- Holds one boundary-wire sensing coil upright, low in a mower's nose, and keeps it dry. Each mower has two; 40,000 a year.
- Datum: z = 0 is the flat underside of the chassis; the pod hangs below it.
- The coil is 12 mm in diameter and 12 long, weighs 7 g, and must stay below z = 0. Its lead goes up through a 14 mm hole in the chassis, on the pod's axis.
- The chassis has posts for fixings at 18 mm each side of the axis, with blind holes 8 mm deep for thread-forming screws 2.9 × 9.5.
- Seal: O-ring 25 × 1.5.
- The coil senses a weak magnetic field, so no metal round it.
- Wet grass, splashes and knocks from twigs; nothing may hang lower than 20 mm.

The field must pass through, so the pod is plastic: a moulded cup in glass-filled nylon, stiff enough that two screws can press its flange evenly on a seal.

The cup is 27 mm across and 16 deep with a 2.5 mm floor. Its walls lean 2° to leave the mould, and its lower edge is rounded by 3 mm so that grass slides off. A collar 4 mm high on the floor, bored 12.1 mm, centres the coil and holds the glue. The coil then ends 1.5 mm below the face.

The O-ring's groove is 1.15 mm deep, which squeezes the 1.5 mm cord by 0.35 mm, or 23 %. It lies between the cup's mouth and the flange's edge. Two ears, 8 mm wide, reach out to the fixings with 3.2 mm holes, outside the seal, so the screws need no sealing of their own.

The model, in build123d:

```python
"""Coil pod. A cup that holds a boundary coil low in the nose. Its flange lies on z = 0."""

import math
from build123d import *

FINE_DRAFT = 0.6
SMALL_CLEAR = 3.2
GLUE = 0.1
POD_D = 27
POD_H = 16
POD_EAR = 18
POD_O_RING = 25
SMALL_GROOVE = 1.15


def slope(degrees):
    return math.tan(math.radians(degrees))


def boss(d, z0, z1, draft=FINE_DRAFT, mode=Mode.ADD):
    """A round of diameter d at z0 that narrows toward z1 by its draft, at each active location."""
    radii = (d / 2, d / 2 - abs(z1 - z0) * slope(draft))
    with Locations((0, 0, (z0 + z1) / 2)):
        if draft:
            Cone(*(radii if z1 > z0 else radii[::-1]), abs(z1 - z0), mode=mode)
        else:
            Cylinder(d / 2, abs(z1 - z0), mode=mode)


def bore(d, z0, z1, draft=0):
    boss(d, z0, z1, draft, Mode.SUBTRACT)


def ring(bore_d, outside_d, height):
    with BuildPart() as part:
        boss(outside_d, 0, height, 0)
        bore(bore_d, 0, height)
    return part.part


with BuildPart() as pod:
    with BuildSketch() as flange:
        Circle(POD_D / 2 + 2)
        SlotCenterToCenter(2 * POD_EAR, 8, rotation=90)
    extrude(amount=-2.5)
    boss(POD_D, 0, -POD_H, 2)
    fillet(pod.edges().group_by(Axis.Z)[0], 3)
    bore(POD_D - 5, 0, 2.5 - POD_H, 2)
    add(ring(POD_O_RING - 0.6, POD_O_RING + 3.6, SMALL_GROOVE).moved(Pos(0, 0, -SMALL_GROOVE)), mode=Mode.SUBTRACT)
    boss(15.4, 2.5 - POD_H, 6.5 - POD_H)
    bore(12 + GLUE, 2.5 - POD_H, 7 - POD_H)
    with Locations((0, POD_EAR), (0, -POD_EAR)):
        bore(SMALL_CLEAR, 0, -2.5)

result = pod.part
```
